A warehouse truck speaks and sounds warnings through a hole in its steel side. This part covers the hole.

- Hole: 72 mm diameter in a 4 mm plate.
- The sounder behind it has four M4 inserts, 6 deep, on a 71.5 mm square about the hole's centre. M4 x 12 screws go in from outside, through this part and the plate.
- As much open area as possible, at least half the hole, so the voice stays clear.
- No finger may reach the sounder; a fingertip pushes with 50 N.
- People brush past it, so it must be flat and free of sharp edges.
- 120 a year.

Sound wants openings and fingers want none, so the openings are narrow: five rings of slots, each 3.5 wide, with 2.5 mm of metal between them. Two crossing bars, 3 wide, hold the rings. The slots add up to about 2,200 mm², or 55 % of the hole.

The screws set the thickness. Twelve millimetres less the 4 mm plate and the 6 mm insert leaves 2, and S235 sheet of 2 mm is also thinner than the narrowest web, which a laser cuts cleanly. A stamping tool would not pay for 120 pieces.

A fingertip in the middle puts 25 N on each bar. Over 72 mm, held at both ends, that is 225 N mm on 2 mm³, about 112 MPa even without help from the rings.

The outline is an 88 mm square with corners of radius 4, just enough to surround the screws. Tumbling breaks the edges of all slots at once, which no hand tool could do cheaply.

CAD program (CadQuery, mm):

```python
"""Grille."""

import cadquery as cq

GRILLE_W = 88
GRILLE_PITCH = 71.5
CLEAR = {3: 3.4, 4: 4.5, 5: 5.5, 6: 6.6, 8: 9, 10: 11, 12: 13.5, 16: 17.5}
GRILLE_T = 2

slots = cq.Workplane("XY")
for r in range(36, 8, -6):
    slots = slots.union(cq.Workplane("XY").circle(r).circle(r - 3.5).extrude(GRILLE_T))
for size in ((3, GRILLE_W), (GRILLE_W, 3)):
    slots = slots.cut(cq.Workplane("XY").rect(*size).extrude(GRILLE_T))

part = (
    cq.Workplane("XY")
    .rect(GRILLE_W, GRILLE_W)
    .extrude(GRILLE_T)
    .edges("|Z")
    .fillet(4)
    .faces(">Z")
    .workplane(origin=(0, 0, GRILLE_T))
    .rarray(GRILLE_PITCH, GRILLE_PITCH, 2, 2)
    .hole(CLEAR[4])
    .cut(slots)
)

result = part
```
